In a ball launcher's tilting head, a 30 mm square steel cross beam runs behind a launch wheel, and this part connects the beam's left end to the left tilt pivot. Taking the tilt axis and the wheel's left face as datums, the beam's centre is 126 mm behind the axis at the same height and its end is 4 mm left of the wheel; the pivot stub has a 14.9 mm steel spigot, balls of up to 68.6 mm pass with their centres 25 mm right of that face and 52 mm above the axis, and fixed screw tips stand 21 mm left of the wheel. The bearing, 36 mm left of the wheel, can load the stub with 400 N in any direction as the head recoils or is jolted, and we build 2,000 heads a year.

Between wheel and screw tips there are 21 mm. A 30 × 15 mm flat tube fits: it occupies 4 to 19 mm sideways and rises 15 mm above the axis, which leaves about 13 mm to the largest ball. It is as high as the beam, so the two weld together along matching edges.

The arm from the beam's face to the pivot is 111 mm. 400 N gives 44 N m there: 47 MPa when it acts up or down and 73 MPa sideways, with a 1.5 mm wall. S355 has ample reserve.

The piece is a straight saw cut, 159 mm long, with one 15 mm hole drilled through both walls 18 mm from the front end. Welding the stub into two walls 15 mm apart holds it square, which a single plate of the same mass wouldn't do.

The model, in CadQuery:

```python
"""Head cheek. The stub is welded into both of its walls.

z runs back from the front end, which lies 18 mm ahead of the tilt axis. x points up from the axis's height,
and y toward the wheel from the tube's middle, 11.5 mm left of the wheel's left face.
"""

import cadquery as cq

BEAM = 30
BEAM_Y = 126
CHEEK_W = 15
CHEEK_WALL = 1.5
CHEEK_R = 2.5
CHEEK_NOSE = 18
STUB_SPIGOT_D = 15


def rounded_bar(width, height, r, length):
    return cq.Workplane("XY").rect(width, height).extrude(length).edges("|Z").fillet(r)


def box_tube(width, height, wall, r, length):
    inside = rounded_bar(width - 2 * wall, height - 2 * wall, r - wall, length)
    return rounded_bar(width, height, r, length).cut(inside)


CHEEK_L = CHEEK_NOSE + BEAM_Y + BEAM / 2

bore = (
    cq.Workplane("XZ", origin=(0, 0, CHEEK_NOSE))
    .circle(STUB_SPIGOT_D / 2)
    .extrude(CHEEK_W, both=True)
)
cheek = box_tube(BEAM, CHEEK_W, CHEEK_WALL, CHEEK_R, CHEEK_L).cut(bore)

result = cheek
```
